At the top of a rover's mast a camera fork turns 135° to either side on a thin ball bearing, 50 × 65 × 7 mm and sealed on both sides (6810-2RS), and a spigot must carry that bearing's inner ring, whose face is 55 mm across. Heights count from the flat top of the mast's cone. The bearing stands from 5 to 12 mm. The cone's top is open, 76 mm across, and water that gets in drains down the mast. In the opening the cone has three screw bosses on a 68 mm circle, at 30°, 150° and 270°, for 2.9 mm screws with heads 2.4 mm high. The fork's skirt, 76 mm inside, comes down to 1 mm, and within it the fork's underside is at 5.5 mm. A 20 mm stem and moving leads, out to radius 21.3, pass through the middle. Bumps put 5 N m on the bearing. It stands in rain and dust. One is needed a year.

The bearing wants a round, true seat, so I turn the spigot from 6061 bar. The seat is 49.98 mm, and the bearing goes on by hand. Below it a 54 mm shoulder lifts the bearing to 5 mm and touches only the inner ring.

The bore is 46 mm, which leaves the leads 1.7 mm at their widest swing. The wall under the bearing is then 2 mm, and 5 N m put less than 2 MPa in it.

The flange is 2.5 mm thick. With the screw heads it reaches 4.9 mm, 0.6 mm short of the turning fork. The heads clear the edge of the bearing's outer ring by only 0.1 mm, so they must be driven fully home. It is 75 mm across, 0.5 mm inside the skirt, and its top stands 1.5 mm above the skirt's edge. Rain would have to climb over that step to get at the bearing; what passes the skirt runs down the 0.5 mm gap between flange and cone, and drains. Fine dust drifts through such a gap, so the bearing needs the seals on both its sides.

The part in build123d (millimetres):

```python
"""Pan spigot."""

import math
from collections import namedtuple
from functools import cache
from build123d import *

CUT = Mode.SUBTRACT
UP = (0, 0, 1)
DOWN = (0, 0, -1)
FRONT = Plane.XZ  # sketches in x and z, extruded along -y
PITCH = {3: 0.5, 4: 0.7, 5: 0.8, 6: 1.0, 8: 1.25}
PLASTIC_CLEAR = 3.4
DRILL_POINT = 118
Holes = namedtuple("Holes", "kind d depth at along blind sink pitch", defaults=(DOWN, False, 0, 0))  # kind: drill, ream or tap
Turned = namedtuple("Turned", "outside inside", defaults=((),))  # chains of (diameter, z), z rising


def polar(r, angle):
    return r * math.cos(math.radians(angle)), r * math.sin(math.radians(angle))


def ring_of(count, pcd, z, first=45, centre=(0, 0)):
    return [(centre[0] + x, centre[1] + y, z) for x, y in (polar(pcd / 2, first + 360 * k / count) for k in range(count))]


def on_level(points, z):
    return [(p[0], p[1], z) for p in points]


def outline(corners, level=0, plane=Plane.XY):
    """A sketch through corners (x, y) or (x, y, radius)."""
    points, runs, edges = [Vector(*c[:2]) for c in corners], [], []
    for k, p in enumerate(points):
        a, b = (points[k - 1] - p).normalized(), (points[(k + 1) % len(points)] - p).normalized()
        r, half = (corners[k][2] if len(corners[k]) > 2 else 0), math.radians(a.get_angle(b)) / 2
        runs.append((p + a * (r / math.tan(half)), p + (a + b).normalized() * (r / math.sin(half) - r), p + b * (r / math.tan(half))) if r else (p, None, p))
    for (start, middle, end), following in zip(runs, runs[1:] + runs[:1]):
        if middle is not None:
            edges.append(Edge.make_three_point_arc(start, middle, end))
        if (following[0] - end).length > 1e-6:
            edges.append(Edge.make_line(end, following[0]))
    face = Face(Wire(edges))
    return plane.offset(level) * (face if face.normal_at().Z > 0 else -face)


def steps(start, *lands, edge=0.5, bore=False):
    """The chain of a stepped shaft or bore from lands (diameter, end); every proud corner is chamfered."""
    chain, out = [], -1 if bore else 1
    for k, (d, end) in enumerate(lands):
        for z, other, way in ((start, k - 1, 1), (end, k + 1, -1)):
            drop = out * (d - lands[other][0]) / 2 if 0 <= other < len(lands) else math.inf
            c = min(edge, drop, (end - start) / 3)
            chain += [(d - 2 * out * c, z), (d, z + way * c)][::way] if c > 0 else [(d, z)]
        start = end
    return [p for k, p in enumerate(chain) if not k or math.dist(p, chain[k - 1]) > 1e-6]


def half_section(turned):
    inside = turned.inside or [(0, turned.outside[0][1]), (0, turned.outside[-1][1])]
    return outline([(d / 2, z, *r) for d, z, *r in [*turned.outside, *inside[::-1]]], plane=FRONT)


def core_of(holes):
    """Diameter and depth of the drill that goes ahead of a tap or reamer."""
    pitch = holes.pitch or PITCH.get(holes.d, 0)
    return {"tap": (round(holes.d - pitch + 0.01, 1), holes.depth + 2.5 * pitch), "ream": (round(holes.d - 0.2, 1), holes.depth + 1)}.get(holes.kind, (holes.d, holes.depth))


def drill(*patterns):
    """Cuts patterns of holes in the part being built; threads are plain, at their major diameter."""
    tools = []
    for h in patterns:
        core, deep = core_of(h)
        mouth = [(h.sink, -1), (h.sink, 0), (h.d, (h.sink - h.d) / 2)] if h.sink else [(h.d, -1)]
        step = [(core, h.depth), (core, deep)] if core < h.d else []
        end = [(h.d, h.depth), *step, (0, deep + core / 2 / math.tan(math.radians(DRILL_POINT / 2)))] if h.blind else [(h.d, h.depth + 0.5), (0, h.depth + 0.5)]
        tool = Solid.revolve(outline([(d / 2, z) for d, z in [(0, -1), *mouth, *end]], plane=FRONT), 360, Axis.Z)
        tools += [Plane(p, z_dir=h.along) * tool for p in h.at]
    add(tools, mode=CUT)


Ring = namedtuple("Ring", "d D w land", defaults=(0,))
B6810 = Ring(50, 65, 7, 55)
PUSH = 0.02  # taken off a shaft whose bearings and hubs are pushed on by hand
CONE_D = 82
CONE_H = 92
PAN_BOSSES = ring_of(3, 68, CONE_H, 30)
PAN_SPIGOT_T, PAN_BEARING_Z = 2.5, 5  # the spigot's flange, and where its bearing stands, from the top of the cone
PAN_SPIGOT = Turned(steps(0, (CONE_D - 7, PAN_SPIGOT_T), (B6810.land - 1, PAN_BEARING_Z), (B6810.d - PUSH, PAN_BEARING_Z + B6810.w)), steps(0, (B6810.d - 4, PAN_BEARING_Z + B6810.w), edge=0.3, bore=True))
PAN_SPIGOT_HOLES = Holes("drill", PLASTIC_CLEAR, PAN_SPIGOT_T, on_level(PAN_BOSSES, 0), UP)


@cache
def make_pan_spigot():
    """It lies on the cone's bosses, carries the fork's bearing, and reaches up inside the fork's skirt."""
    with BuildPart() as spigot:
        revolve(half_section(PAN_SPIGOT), Axis.Z)
        drill(PAN_SPIGOT_HOLES)
    return spigot.part


result = make_pan_spigot()
```
